Suction cups on a carton lifter hang beside a slotted aluminium rail, and each needs its own carrier, which a fitter can slide along the rail. The rail is 80 mm wide; its underside has two slots for M8 screws, 20 mm to each side of its centre line.

The cup's sprung stem runs in a bush with an M16 × 1 thread, 26 mm long, and a 22 mm hexagon. It stands upright 63 mm from the centre line and must be free to rise 20 mm past the rail's side. A cup pulls down with up to 210 N. There are eight on each machine, which makes 1,600 a year, used in dusty halls and often knocked.

Since the stem has to rise past the rail, the carrier is a flat tongue under the rail that reaches out beside it. Laser-cutting gives it whole, with no bend or weld.

It is S235, 6.35 mm thick, 46 mm wide and 120 mm long. Two 9 mm holes, 40 mm apart, match the slots, so the bracket can't swing. A 16.5 mm hole takes the bush, clamped between its hexagon and a nut.

The cup pulls 43 mm outside the outer screw: 210 N × 43 mm = 9 N m. Across that screw's hole, 37 × 6.35 mm remain, which gives 36 MPa. The thickness leaves plenty for knocks, and the bush's 26 mm thread still has ample length for its nut.

Corners are rounded to 8 mm, the edges are tumbled, and the piece is painted.

The model, in CadQuery:

```python
"""Cup bracket. Its y starts at the middle of the lifter's frame, 105 mm from the rail's centre line."""

import cadquery as cq

T6 = 6.35
CLEAR = {4: 4.5, 5: 5.5, 6: 6.6, 8: 9, 10: 11, 12: 13.5, 16: 17.5}
CELL = 40
RAIL_Y = 105  # the rail's centre line
SLOTS_Y = (RAIL_Y - CELL / 2, RAIL_Y + CELL / 2)
CUP_Y = 168
CUP_BRACKET_W = 46

bracket = (
    cq.Workplane("XY")
    .move(0, SLOTS_Y[0] - 15)
    .box(CUP_BRACKET_W, CUP_Y + 22 - SLOTS_Y[0] + 15, T6, centered=(True, False, False))
    .edges("|Z")
    .fillet(8)
)
bracket = (
    bracket.cut(cq.Workplane("XY").pushPoints([(0, y) for y in SLOTS_Y]).circle(CLEAR[8] / 2).extrude(T6))
    .cut(cq.Workplane("XY").center(0, CUP_Y).circle(8.25).extrude(T6))
)

result = bracket
```
